An air cylinder pushes a small roller that lays the tail of a plastic tube on a saw blade's rim. This part carries the cylinder beside its support. Take the middle of the cylinder's nose as datum, with x pointing back along the cylinder and y towards the blade. The cylinder's body is 62 mm wide, runs from x = 12 to 88, and is held from above by two M4 screws at x = 28 and 72, y = 0. The support is a level face 16 mm wide, from x = −79 to −26, with M6 threads at x = −68 and −38, y = −14.5. The roller meets up to 314 N along x, 52 mm above the cylinder's seat. For small blades the cylinder must shift up to 3 mm towards the blade. Sixty a year are needed, for a dry workshop.

This is a flat bracket that overhangs its support, so I laser-cut it from 8 mm S235 and blacken it. It runs from x = −78 to 80 and is 58 mm wide.

The roller's force tips the ledge about the support: 314 × (52 + 4) = 17.6 N m. At the screw nearer the cylinder the slot leaves 47 mm of width, so the stress is 17,600/(47 × 8²/6) = 35 MPa. That is low for this steel, and the roller should not spring away.

The M6 holes are slots 8 mm wide with 3 mm between their end centres. They let the whole ledge move towards the blade while the screws stay in the support. Wide washers bridge the slots. The two M4 holes for the cylinder are tapped through the plate, so no nuts are needed underneath.

The part in FreeCAD (millimetres):

```python
"""Press ledge."""

import FreeCAD as App
import Part
from FreeCAD import Vector

CLEAR = {3: 3.4, 4: 4.5, 5: 5.5, 6: 6.6, 8: 9, 10: 11, 12: 13.5}


def moved(points, x=0, y=0):
    return [(a + x, b + y) for a, b in points]


AXIS_Y = 610
NEST_R = 240
BLADE_D = 355
WORK_Y = AXIS_Y - NEST_R
RIM_Y = WORK_Y - BLADE_D / 2
UPRIGHT_Y = 148
TWIN_W = 62
TWIN_HOLES = [(-28, 0), (-72, 0)]
PRESS_AT = (172, -30)
LEDGE_T = 8
LEDGE_XS = (104, 134)
LEDGE_SLOT = 3


def slot(x, y, length, d, height):
    """A slot along y, centred on (x, y); length is between the centres of its ends."""
    r = d / 2
    low, high = y - length / 2, y + length / 2
    a, b = Vector(x + r, low, 0), Vector(x + r, high, 0)
    c, e = Vector(x - r, high, 0), Vector(x - r, low, 0)
    wire = Part.Wire([
        Part.makeLine(a, b),
        Part.Arc(b, Vector(x, high + r, 0), c).toShape(),
        Part.makeLine(c, e),
        Part.Arc(e, Vector(x, low - r, 0), a).toShape(),
    ])
    return Part.Face(wire).extrude(Vector(0, 0, height))


LEDGE_SCREWS = [(x, UPRIGHT_Y - RIM_Y) for x in LEDGE_XS]


def make_press_ledge():
    """Its origin lies under the nose of the press cylinder; its slots bring the roller nearer to small blades."""
    ledge = Part.makeBox(158, TWIN_W - 4, LEDGE_T, Vector(-78, -TWIN_W / 2, 0))
    corners = [e for e in ledge.Edges if abs(e.CenterOfMass.z - LEDGE_T / 2) < 0.01]
    ledge = ledge.makeFillet(3, corners)
    cuts = [
        slot(x, y, LEDGE_SLOT, CLEAR[6] + 1.4, LEDGE_T)
        for x, y in moved(LEDGE_SCREWS, -PRESS_AT[0], -PRESS_AT[1] - LEDGE_SLOT / 2)
    ]
    cuts += [Part.makeCylinder(4 / 2, LEDGE_T, Vector(-u, v, 0)) for u, v in TWIN_HOLES]
    return ledge.cut(cuts)


result = make_press_ledge()
Part.show(result)
```
